A plastic display case, 20 mm deep and open at the back, has to be held against the rear of an air conditioner's steel front panel while people press its keys. Measured from the case's centre on the panel's rear face, M4 screws come through the panel 95 either side and 52 up; the case is 95 square at its rear rim, with ears reaching 57.5 either side that take 2.9 mm tapping screws 53 either side at mid-height, and a cable plug leaves straight back, 12 below centre. A cross member lies 55 below centre, other parts begin just over 30 behind the panel, the place is dry and out of sight, and 2,000 brackets are made a year.

The bracket must press the case to the panel and close its back. A hat section does both. It is laser cut and folded from 1.5 galvanised steel without a die, and stays uncoated, as it is hidden and dry.

The hat is 20 deep inside, the same as the case, so the case is held between panel and bracket. Its legs stand 120 apart and leave 2.5 beside each ear.

It is 110 high. It reaches 48 below the centre, which covers the case's rim and stays 7 above the cross member, and 62 above, which leaves 10 of sheet over the panel screws. The feet also run 10 past these screws at the sides.

Two 5.4 holes in the feet take M4 clinch nuts, so the screws are driven from the front with no loose nut to hold behind the panel. Two 3.4 holes pass the case's screws. A 36 x 24 window lets the cable be plugged in with the bracket fitted.

The part in build123d (millimetres):

```python
"""Display bracket."""

import math
from build123d import *

T = 1.5
CLEAR = {3: 3.4, 4: 4.5, 5: 5.5, 6: 6.6, 8: 9, 10: 11}
CLINCH_HOLE = {3: 4.2, 4: 5.4, 5: 6.4}
WINDOW_CORNER = 5
DISPLAY_SCREWS = [(-95, 52), (95, 52)]
CASE_DEPTH = 20
CASE_BOSSES = [(-53, 0), (53, 0)]
DISPLAY_BRACKET_H, DISPLAY_BRACKET_RIM, DISPLAY_BRACKET_SPAN = 110, 10, 120
PLUG_WINDOW = (36, 24)
DISPLAY_PLUG = (0, -12)
CUT = Mode.SUBTRACT


def at_y(y):
    """Sketches lie in x and z; y points up the panel, and a positive extrusion runs down."""
    return Plane.XZ.offset(-y)


def at_z(z):
    return Plane.XY.offset(z)


def bent_line(points, radii):
    """Straights through the points, with an arc at each corner."""
    points = [Vector(p) for p in points]
    edges, last = [], points[0]
    for a, b, c, r in zip(points, points[1:], points[2:], radii):
        back, on = (a - b).normalized(), (c - b).normalized()
        half = math.radians(back.get_angle(on)) / 2
        start, end = b + back * (r / math.tan(half)), b + on * (r / math.tan(half))
        crown = b + (back + on).normalized() * (r / math.sin(half) - r)
        edges += [Edge.make_line(last, start), Edge.make_three_point_arc(start, crown, end)]
        last = end
    return [*edges, Edge.make_line(last, points[-1])]


def folded(plane, points, t=T, radius=None):
    """Section of a folded sheet: the points follow one face, and the metal lies to their left."""
    radius = radius or t
    near = [Vector(p) for p in points]
    ways = [(b - a).normalized() for a, b in zip(near, near[1:])]
    lefts = [Vector(-w.Y, w.X) for w in (ways[0], *ways, ways[-1])]
    far = [p + (a + b) * (t / (1 + a.dot(b))) for p, a, b in zip(near, lefts, lefts[1:])]
    outside = [a.cross(b).Z > 0 for a, b in zip(ways, ways[1:])]
    edges = bent_line(near, [radius + t * o for o in outside]) + bent_line(far, [radius + t * (not o) for o in outside])
    with BuildSketch(plane) as section:
        make_face([*edges, Edge.make_line(near[0], far[0]), Edge.make_line(near[-1], far[-1])])
    return section.sketch


def circles(plane, d, centres=((0, 0),)):
    with BuildSketch(plane) as sketch:
        with Locations(*centres):
            Circle(d / 2)
    return sketch.sketch


def oblong(plane, w, h, centres=((0, 0),), r=0):
    with BuildSketch(plane) as sketch:
        with Locations(*centres):
            RectangleRounded(w, h, r) if r else Rectangle(w, h)
    return sketch.sketch


foot, leg, back = DISPLAY_SCREWS[1][0] + DISPLAY_BRACKET_RIM, DISPLAY_BRACKET_SPAN / 2, -CASE_DEPTH
hat = [(foot, 0), (leg, 0), (leg, back), (-leg, back), (-leg, 0), (-foot, 0)]
with BuildPart() as bracket:
    extrude(folded(at_y(DISPLAY_SCREWS[1][1] + DISPLAY_BRACKET_RIM), hat), DISPLAY_BRACKET_H)
    extrude(circles(at_z(0), CLINCH_HOLE[4], DISPLAY_SCREWS), -T, mode=CUT)
    extrude(circles(at_z(back), CLEAR[3], CASE_BOSSES), -T, mode=CUT)
    extrude(oblong(at_z(back), *PLUG_WINDOW, [DISPLAY_PLUG], r=WINDOW_CORNER), -T, mode=CUT)

result = bracket.part
```
